- Drives the elbow reducer of a robot arm from its motor; 300 a year.
- Datum: the motor's mounting face, z = 0, toward the reducer.
- Motor shaft: Ø14, ends at z = 30, key 5 mm wide with its top 9 mm from the axis, M4 thread in the end.
- A shaft seal for Ø28 runs on this part at about z = 12 and is pushed over from the reducer's end.
- The reducer's passage is Ø31 up to z = 39, then Ø14.4.
- It drives three gears at once, at z = 67 to 74: 36 teeth, module 0.8, 20°, profile shift −0.3, on centres 19.2 mm from the axis.
- The far end must stay within z = 76. Beyond it, a Ø20 recess in the elbow's housing leaves room for a screw's head up to z = 85.
- Torque 2.4 N m at the drive's peak; up to 4,030 rpm, in grease.

Centres of 19.2 mm with module 0.8 leave 12 teeth for the pinion. A profile shift of +0.3 suits the mating gears and avoids undercut on so few teeth. The teeth are 10 mm wide and overlap the gears at both ends.

The piece is 71 mm long and starts 4 mm off the motor. Its hub, Ø28 × 33, carries the seal, with a tapered nose for the lip, and ends 2 mm before the passage narrows. A slim stem of Ø7.78 reaches on to the teeth.

A Ø4.5 hole runs right through, so one long M4 screw draws the hub against the shaft's end. That leaves the stem a wall of 1.6 mm, in which 2.4 N m gives about 29 MPa of shear. The case must stay shallow there, so that the core remains tough. The hole would also let grease past the seal to the motor, so a copper sealing ring, 4 × 8 × 1, lies under the screw's head. The head ends at z = 80, in the housing's recess.

It is turned, slotted, hobbed, case-hardened and ground. A Ø19 recess ends the keyway.

The part in build123d (millimetres):

```python
"""Pinion of the elbow's drive. Here z = 0 is the hub's end, 4 mm from the motor's mounting face, and z points toward the teeth."""

import math
from collections import namedtuple
from dataclasses import dataclass
from build123d import *

EDGE = 0.5  # lead-in at the mouth of the bore
CAST_R = 2.5
PITCH = {3: 0.5, 4: 0.7, 5: 0.8, 6: 1, 8: 1.25, 10: 1.5, 16: 1.5, 20: 1.5, 25: 1.5}
CLEAR = {3: 3.4, 4: 4.5, 5: 5.5, 6: 6.6, 8: 9, 10: 11}  # ISO 273, medium
X = Vector(1, 0, 0)
Z = Vector(0, 0, 1)


def at(origin, up=Z, across=None):
    """A place whose z points along up and whose x points along across."""
    return Plane(origin, x_dir=across or (Z if abs(Vector(up).X) > 0.9 else X), z_dir=up).location


def top(z):
    return at((0, 0, z))


def polar(r, angle):
    return r * math.cos(math.radians(angle)), r * math.sin(math.radians(angle))


Round = namedtuple("Round", "r z radius")  # a corner of an (r, z) outline that is turned round


def spin(profile, place=Location(), mode=Mode.ADD, cast=()):
    """Revolves an (r, z) outline about the z axis of a place. cast: its corners that take the casting radius."""
    plane = Plane(place)
    with BuildSketch(Plane(plane.origin, x_dir=plane.x_dir, z_dir=-plane.y_dir)) as outline:
        Polygon(*[corner[:2] for corner in profile], align=None)
        for corner in [Round(*c, CAST_R) for c in cast] + [c for c in profile if isinstance(c, Round)]:
            fillet(outline.vertices().sort_by_distance(corner[:2])[0], corner.radius)
    revolve(outline.sketch, axis=Axis(plane.origin, plane.z_dir), mode=mode)


@dataclass
class Holes:
    """Like holes, each at a place whose z points out of the work. kind: drilled, tapped or reamed."""

    places: list
    d: float
    depth: float
    kind: str = "drilled"
    through: bool = True
    counter: tuple = None  # diameter and depth of a counterbore
    sink: float = 0  # diameter of a 90 degree countersink
    pitch: float = 0

    def __post_init__(self):
        self.pitch = self.pitch or PITCH.get(self.d, 0)

    @property
    def core(self):
        return round(self.d - self.pitch + 0.001, 1) if self.kind == "tapped" else self.d

    @property
    def drilled(self):
        """Depth of the drill's full diameter."""
        return self.depth + (3 * self.pitch if self.kind == "tapped" and not self.through else 0)


def tapped(places, thread, depth, through=False, **more):
    return Holes(places, thread, depth, "tapped", through, **more)


Dowel = namedtuple("Dowel", "d length shank land", defaults=(0, 0))


def flank(module, teeth, shift, backlash, r):
    """Half the angle, in degrees, that a 20 degree involute tooth takes up at radius r."""
    pressure = math.radians(20)
    base, involute = module * teeth / 2 * math.cos(pressure), lambda a: math.tan(a) - a
    half = (math.pi / 2 + 2 * shift * math.tan(pressure) - backlash / module) / teeth
    return math.degrees(half + involute(pressure) - involute(math.acos(min(base / r, 1))))


def spur_gear(module, teeth, shift, z):
    """The face of a spur gear at height z, with a tooth on +x."""
    root, tip = module * (teeth / 2 + shift - 1.25), module * (teeth / 2 + shift + 1)
    foot = max(root + 0.2 * module, module * teeth / 2 * math.cos(math.radians(20)))
    side = lambda k, way, r: polar(r, 360 * k / teeth + way * flank(module, teeth, shift, BACKLASH, r))
    line, arc, edges = Edge.make_line, Edge.make_three_point_arc, []
    for k in range(teeth):
        edges += [line(side(k, -1, root), side(k, -1, foot)), arc(*(side(k, -1, r) for r in (foot, (foot + tip) / 2, tip))),
                  arc(*(side(k, way, tip) for way in (-1, 0, 1))), arc(*(side(k, 1, r) for r in (tip, (foot + tip) / 2, foot))),
                  line(side(k, 1, foot), side(k, 1, root)), line(side(k, 1, root), side(k + 1, -1, root))]
    with BuildSketch(Plane.XY.offset(z)) as gear:
        add(Face(Wire(edges)))
    return gear.sketch


def keyway(motor, low, high):
    """The keyway for a motor's key in a hub's bore, on +x."""
    with Locations((motor.key_top / 2 + 0.1, 0, (low + high) / 2)):
        Box(motor.key_top + 0.2, motor.key, high - low, mode=Mode.SUBTRACT)


BACKLASH = 0.05
Motor = namedtuple("Motor", "watts top_rpm frame length corner flange pilot pcd screw screws shaft shaft_l key key_top plug plugs_at grams")
MID = Motor(400, 5000, 60, 130, 16, 7, 50, 70, 4, 4, 14, 30, 5, 9, (14, 11, 16), (45, 114), 1700)
Cycloid = namedtuple("Cycloid", "size od flange pcd screw screws pilot body out out_z out_pcd out_screw dowel_pcd dowel module pinion wheel rated peak grams")
RV3 = Cycloid(12, 110, 14, 100, 5, 12, 90, 33, 78, 42, 63, 6, 46, Dowel(6, 12, 4, 1), 0.8, 12, 36, 122, 244, 2700)
RV_SHIFT = 0.3


def shaft_end_hole(motor):
    return tapped([top(motor.shaft_l)], *{16: (5, 12), 14: (4, 12), 8: (3, 9)}[motor.shaft])


PINION_HUB = 28
Drive = namedtuple("Drive", "rv motor od disc boss height floor room plug_r")
J3_DRIVE = Drive(RV3, MID, 110, 9, 88, 20, 5.5, 52, 37)
PINION_GAP, PINION_FACE, PINION_NOSE = 4, 10, (1.4, 3.8)  # hub to motor face, width of the teeth, lead-in for the seal's lip


def pinion_sizes(d):
    """Depth of the bore, length of the hub and of the whole, diameters of stem and teeth."""
    bore, m = d.motor.shaft_l - PINION_GAP, d.rv.module
    return bore, bore + 7, d.height + d.rv.flange - PINION_GAP + d.rv.out_z - 1, m * (d.rv.pinion + 2 * RV_SHIFT - 2.5) - 0.3, m * (d.rv.pinion + 2 * RV_SHIFT + 2)


d = J3_DRIVE

bore, hub, length, stem, _ = pinion_sizes(d)
r, hole, relief, big = d.motor.shaft / 2 + 0.01, CLEAR[shaft_end_hole(d.motor).d] / 2, d.motor.key_top + 0.5, PINION_HUB / 2
with BuildPart() as part:
    extrude(spur_gear(d.rv.module, d.rv.pinion, RV_SHIFT, length), amount=-PINION_FACE)
    spin([(0, 0), (big - 0.6, 0), (big, 1.6), (big, hub - PINION_NOSE[1]), (big - PINION_NOSE[0], hub), (stem / 2 + 1, hub), (stem / 2, hub + 1), (stem / 2, length - PINION_FACE + 1), (0, length - PINION_FACE + 1)])
    spin([(0, 0), (r + EDGE, 0), (r, EDGE), (r, bore - 4), (relief, bore - 4), (relief, bore), (hole, bore), (hole, length), (0, length)], mode=Mode.SUBTRACT)
    keyway(d.motor, 0, bore - 2)

result = part.part
```
